Inside the right side case of an air shower, a 700 x 240 mm plate of switchgear hangs in front of the outer wall. Two level carriers, 150 mm apart in height, hold it there. Please design the carrier.

Datum is the middle of its length, on the wall's inner face. The plate's back must lie 15 mm off the wall. It is held by M5 screws at ±325, driven from the front; their tips stand 6.5 mm behind the plate's back, and nobody can get a spanner in there. Beyond the plate's ends the carrier also holds stick-on cable mounts, 19 mm square, at ±385 and ±435.

The wall is 1 mm sheet, flat for 988 mm, and its outside shows: no weld beads. Plate and equipment weigh about 5 kg, on four screws. The space is dry, 5 to 40 °C. Quantity: 1000 a year.

A hat section gives a flat seat away from the wall and two edges to fix it by. It is laser-cut and folded from 1 mm 304.

The crown is 15 mm high, which sets the plate at its distance without spacers and keeps the screw tips 8.5 mm clear of the wall. It is 40 mm wide, room enough for the 19 mm cable mounts. A 15 mm brim on each side takes spot welds, which need no bead on the visible face.

At ±325 the crown has 6.4 mm holes for M5 clinch nuts. They are pressed in before the carrier goes on the wall, because the back can't be reached afterwards.

The length is 900 mm. The outermost mounts end at 444.5 from the middle, so they still lie fully on the crown, and 44 mm of flat wall remains at each end.

Load is small: 5 x 9.81 / 4 = 12 N on each screw.

CAD program (build123d, mm):

```python
"""Plate carrier."""

from build123d import *

SKIN_T = 1
CLINCH = {4: (5.4, 7.9, 2), 5: (6.4, 8.7, 2)}  # self-clinching nuts: shank, body, height
HAT_W, HAT_H, HAT_BRIM = 40, 15, 15  # hat section: width of the crown, height, width of each brim
STIFFENER_L = 900
CARRIER_X = 325


def folded(path, t, radii=None):
    """Section of a folded sheet that lies to the left of the path; inner radii are one thickness unless given."""
    points = [Vector(p) for p in path]
    ways = [(b - a).normalized() for a, b in zip(points, points[1:])]
    lefts = [Vector(-way.Y, way.X) for way in ways]
    shifts = [lefts[0], *((a + b) / (1 + a.dot(b)) for a, b in zip(lefts, lefts[1:])), lefts[-1]]
    others = [p + shift * t for p, shift in zip(points, shifts)]
    with BuildSketch() as section:
        Polygon(*points, *others[::-1], align=None)
        for k, r in enumerate(radii or [t] * (len(path) - 2), 1):
            outer, inner = (points[k], others[k]) if ways[k - 1].cross(ways[k]).Z > 0 else (others[k], points[k])
            fillet(section.vertices().sort_by_distance(outer)[0], r + t)
            fillet(section.vertices().sort_by_distance(inner)[0], r)
    return section.sketch


def hat(width, height, brim, t):
    half = width / 2 - t
    return folded([(-width / 2 - brim, 0), (-half, 0), (-half, height - t), (half, height - t), (half, 0), (width / 2 + brim, 0)], t)


def hat_rib(length):
    with BuildPart() as rib:
        extrude(Plane.XZ * hat(HAT_W, HAT_H, HAT_BRIM, SKIN_T), length / 2, both=True)
    return rib.part


with BuildPart() as carrier:
    add(hat_rib(STIFFENER_L))
    with Locations((0, -CARRIER_X), (0, CARRIER_X)):
        Hole(CLINCH[5][0] / 2)

result = carrier.part
```
